Fitters guide and check a robot's drive belts through two windows in its forearm. Each window needs a cover, and one design should fit both.

- Each window opens in a flat raised pad of 84 × 128 mm. One opening is 56 × 100 mm, in the pad's middle; the other is 51 × 100 mm and lies 3.5 mm off the middle, across the pad's short side.
- Six M4 threads, centred on the pad, surround each opening, in two rows 70 mm apart, at 56 mm pitch along the row.
- A rubber gasket, 2 mm thick and 13 mm wide, lies between pad and cover and needs about 0.5 MPa.
- The joint must keep out dust and water jets (IP65).
- The cover rides on the moving arm, so weight counts.
- 120 a year.

What matters is that the sheet stays flat between its screws, or the gasket leaks. The longest span is the 70 mm across each end. There the gasket pushes back with 0.5 × 13 = 6.5 N per mm. A strip of 3.42 mm aluminium with one screw at each end is free to tilt there, so it bows by 5 × 6.5 × 70⁴ / (384 × 70,000 × 43) = 0.67 mm. The sheet behind the strip takes up some of that, but it's a third of the gasket's thickness, so the cover as drawn can't be trusted to seal at its ends.

Before it's made, cover, gasket and both pads need two more M4 screw places, one in the middle of each end, 56 mm from the centre. The longest spans are then the 56 mm ones along the sides. The sheet runs on over the middle screw there, and bows by 6.5 × 56⁴ / (185 × 70,000 × 43) = 0.11 mm, which a 2 mm gasket can follow.

I use 5052-H32 sheet because it's light and takes paint. The outline is 82 × 126 mm with 7 mm corners, 1 mm inside the pad all round, so no edge sticks out. It overlaps the larger opening by 13 mm, the gasket's full width. Six 4.5 mm holes take the screws. Laser cutting gives the whole part in one step; tumbling takes the burrs off before painting.

The part in build123d (millimetres):

```python
"""Belt cover."""

import math
from collections import namedtuple
from build123d import *

def corners(width, height, centre=(0, 0)):
    return tuple((centre[0] + i * width / 2, centre[1] + j * height / 2) for i, j in ((1, 1), (-1, 1), (-1, -1), (1, -1)))


PITCH = {3: 0.5, 4: 0.7, 5: 0.8, 6: 1, 8: 1.25, 10: 1.5, 12: 1.75, 16: 2, 20: 2.5, 24: 3}
CLEARANCE = {3: 3.4, 4: 4.5, 5: 5.5, 6: 6.6, 8: 9, 10: 11, 12: 13.5, 16: 17.5, 20: 22, 24: 25}
LID = 3.42
BELT_COVER = (82, 126, 7)
BELT_COVER_BOLTS = tuple((x, y) for x in (-35, 35) for y in (-56, 0, 56))


def outline(points):
    """A polygon; a third number rounds that corner."""
    with BuildSketch() as sketch:
        with BuildLine():
            Polyline(*[p[:2] for p in points], close=True)
        make_face()
        for x, y, radius in (p for p in points if len(p) == 3):
            fillet(sketch.vertices().sort_by_distance((x, y, 0))[0], radius)
    face = sketch.sketch.face()
    return face if face.normal_at().Z > 0 else -face


def rectangle(width, height, radius=0, centre=(0, 0)):
    return outline([(*p, radius) if radius else p for p in corners(width, height, centre)])


def pad(sketch, plane, start, end, mode=Mode.ADD, taper=0):
    """Extrudes a sketch between two heights over a plane."""
    extrude(plane.offset(start) * sketch, amount=abs(end - start), dir=plane.z_dir * math.copysign(1, end - start), taper=taper, mode=mode)


Drilling = namedtuple("Drilling", "at along d depth kind pitch")


def holes(plane, points, d, depth, kind="plain", pitch=None):
    return [Drilling(plane.from_local_coords((*p, 0)), -plane.z_dir, d, depth, kind, pitch or (PITCH[d] if kind == "tap" else 0)) for p in points]


def pilot_drill(hole):
    """Diameter and depth of the drill that goes first."""
    if hole.kind == "tap":
        return round(hole.d - hole.pitch + 0.01, 1), hole.depth + 3 * hole.pitch
    return (round(hole.d - (0.2 if hole.d < 13 else 0.5), 1), hole.depth) if hole.kind == "ream" else (hole.d, hole.depth)


def drill(drillings):
    tools = []
    for hole in drillings:
        core, deep = pilot_drill(hole)
        point = 0 if hole.kind == "flat" else core / 2 / math.tan(math.radians(59))
        steps = [(core / 2, hole.depth), (core / 2, deep)] if hole.kind == "tap" else [(core / 2, deep)] * (hole.kind == "ream")
        section = outline([(0, 0), (hole.d / 2, 0), (hole.d / 2, hole.depth), *steps, (0, deep + point)])
        tools.append(Plane(hole.at, z_dir=hole.along) * Solid.revolve(Plane.XZ * section, 360, Axis.Z))
    add(tools, mode=Mode.SUBTRACT)


thickness = LID
opening = None

with BuildPart() as sheet:
    pad(rectangle(*BELT_COVER), Plane.XY, 0, thickness)
    if opening:
        pad(rectangle(*opening), Plane.XY, 0, thickness, Mode.SUBTRACT)
    drill(holes(Plane.XY.offset(thickness), BELT_COVER_BOLTS, CLEARANCE[4], thickness))

result = sheet.part
```
